- Front half of a split ring that holds a prosthetic hand's turning hub down on its wrist spigot. 600 a year.
- Heights are from the wrist face, radii from the wrist axis; the halves meet at y = 0.
- Spigot: shoulder of radius 26.3 with its top at 15.7; neck of radius 18.5 up to 18; flange of radius 20.5 from 18 to 20.
- Hub: flange of radius 20.3 from 22.6 to 25, with a friction ring (radius 18.4 to 20.4) on it up to 26; above this a neck of radius 18.3.
- The palm's round foot, radius 24, begins at 28.2.
- The rear half starts at y = +0.2 and has 2.8 mm clearance holes at x = ±23.5, height 19.8. Its screws reach y = -5.
- A spring pushes the hub up with 680 N and a carried load adds 294 N. All of it may come on this half.
- Sweat and splashes.

The ring has to hook under the spigot's flange and over the hub's friction ring, so its section is a C: two lips of radius 18.6, each 2 mm high, round a room of radius 20.5. With 974 N on one half, the upper lip sees 974 / (pi x 20.5 x 2) = 7.6 MPa in shear, which 6061-T6 carries easily.

All these faces are round, so I turn a full ring and mill it down to a half. The cut runs 0.2 mm past the middle. With the rear half that leaves a 0.4 mm slit, and the screws can draw the ring tight on the flange.

The wall is 6 mm thick to take M2.5 threads at x = ±23.5. They are 5.6 mm deep, for 4.8 mm of screw. The outside is 53 mm across, close to the spigot's shoulder, and tapers to 48 mm to meet the palm. Anodising protects it from sweat.

CAD program (FreeCAD, mm):

```python
"""Front collar."""

import FreeCAD as App
import Part
from FreeCAD import Vector

FRONT = Vector(0, -1, 0)
PITCH = 0.45  # M2.5, coarse
RUN_OUT = 2  # pitches of drilled hole below a blind thread
COLLAR_R, COLLAR_TOP = 53 / 2, 28
COLLAR_OUTSIDE = [(26.2, 16), (COLLAR_R, 16.3), (COLLAR_R, 23), (24, COLLAR_TOP)]
COLLAR_INSIDE = [(18.6, 16), (18.6, 18), (20.5, 18), (20.5, 26), (18.6, 26), (18.6, COLLAR_TOP)]
COLLAR_SLIT = 0.4
COLLAR_SCREW_X = 23.5
COLLAR_SCREW_Z = 19.8


def half_section(outside, inside):
    points = [Vector(r, 0, z) for r, z in outside + inside[::-1]]
    return Part.Face(Part.makePolygon(points + points[:1]))


def bore(piece, at, along, d, depth):
    """Cuts a blind threaded hole from the piece."""
    thread = Part.makeCylinder(d / 2, depth, at, along)
    drilled = Part.makeCylinder((d - PITCH) / 2, depth + RUN_OUT * PITCH, at, along)
    return piece.cut(thread).cut(drilled)


collar = half_section(COLLAR_OUTSIDE, COLLAR_INSIDE).revolve(Vector(0, 0, 0), Vector(0, 0, 1), 360)
front_half = Part.makeBox(60, 30, 20, Vector(-30, -30 - COLLAR_SLIT / 2, 12))
collar = collar.common(front_half)
for s in (1, -1):
    collar = bore(collar, Vector(s * COLLAR_SCREW_X, -COLLAR_SLIT / 2, COLLAR_SCREW_Z), FRONT, 2.5, 5.6)

result = collar.removeSplitter()
Part.show(result)
```
